A vehicle cable plugs onto this conductor, which is fixed to the root of a sliding shoe and then buried in plastic except for its plug end. Datum: the shoe's centre and the lower edge of its root; x outwards.

- Plug end: flat tab to IEC 61210, 6.3 x 0.8 mm, 8 mm free, pointing down, centred at x = 14.6 with its tip 11.8 mm below datum.
- Shoe root: 9.5 mm high, reaching x = 19, with a flat seat for the conductor sunk 0.5 mm into its lower 6.3 mm. Two 2 mm rivets at x = 5 and 14.5, 3.15 mm above datum.
- A 4 mm² jumper cable is welded on at x = -5, 1 mm above datum, arriving from below and inwards at 45°.
- The root is cut away behind the weld, from x = -7.4 to 1.
- Current: 25 A continuous, up to 50 °C ambient.
- 60,000 a year.

The tab standard fixes the thickness at 0.8 mm, and everything lies in one plane. That makes this a flat blank with no bends, pierced and blanked from hard copper strip. Copper ETP carries the current, and tinning protects the plug contact.

The shape is an L. One leg is the tab, 6.3 mm wide with a 1.7 mm detent hole. The other runs 24.4 mm along the shoe's root and is also 6.3 mm high. Away from the holes the section is 6.3 x 0.8 = 5 mm², or 5 A/mm² at 25 A.

Two 2.1 mm holes take the rivets. Outside the cut-away, the strip lies on about 100 mm² of the root, so the current enters over a broad face. The inner end runs on past the shoe's centre as a welding pad, with its lower corner cut at 45° where the cable arrives. All outer corners are rounded to 0.8 mm.

CAD program (FreeCAD, mm):

```python
"""Terminal. A strip riveted along the shoe's root, with the cable's tab at one end and the jumper's welding pad at the other.

The shoe's centre is at x = 24, the lower edge of its root at z = 16; z points up.
"""

import FreeCAD as App
import Part
from FreeCAD import Vector

PLAY = 0.2
SHOE_Z = 25.5
ROOT_H = 9.5
BOX_X = 33
NOSE_X = 44.2
SPADE_W, SPADE_T, SPADE_L, SPADE_HOLE, SPADE_Z = 6.3, 0.8, 8, 1.7, 4.2  # tab IEC 61210; its tip is at SPADE_Z
SPADE_Y = 0.5
LAP_H, LAP_RIVETS = 6.3, (29, 38.5)
LAP_RIVET_D = 2
JUMPER_D = 3.2
WELD_X = 19
WELD_Z = 17
ROOT_Z = SHOE_Z - ROOT_H
SPADE_X = (BOX_X + NOSE_X) / 2
LAP_Z = ROOT_Z + LAP_H / 2
TERMINAL = [(SPADE_X - SPADE_W / 2, ROOT_Z), (SPADE_X - SPADE_W / 2, SPADE_Z), (SPADE_X + SPADE_W / 2, SPADE_Z),
            (SPADE_X + SPADE_W / 2, ROOT_Z + LAP_H), (WELD_X - JUMPER_D / 2, ROOT_Z + LAP_H),
            (WELD_X - JUMPER_D / 2, WELD_Z + JUMPER_D / 2), (WELD_X + WELD_Z - ROOT_Z, ROOT_Z)]

flat = Part.Face(Part.makePolygon([Vector(x, SPADE_Y, z) for x, z in TERMINAL + TERMINAL[:1]]))
terminal = flat.extrude(Vector(0, SPADE_T, 0))
corners = [e for e in terminal.Edges if e.BoundBox.YLength > SPADE_T / 2]
terminal = terminal.makeFillet(SPADE_T, corners)

holes = [Part.makeCylinder(SPADE_HOLE / 2, SPADE_T, Vector(SPADE_X, SPADE_Y, SPADE_Z + SPADE_L / 2), Vector(0, 1, 0))]
for x in LAP_RIVETS:
    holes.append(Part.makeCylinder((LAP_RIVET_D + PLAY / 2) / 2, SPADE_T, Vector(x, SPADE_Y, LAP_Z), Vector(0, 1, 0)))
terminal = terminal.cut(holes)

result = terminal
Part.show(result)
```
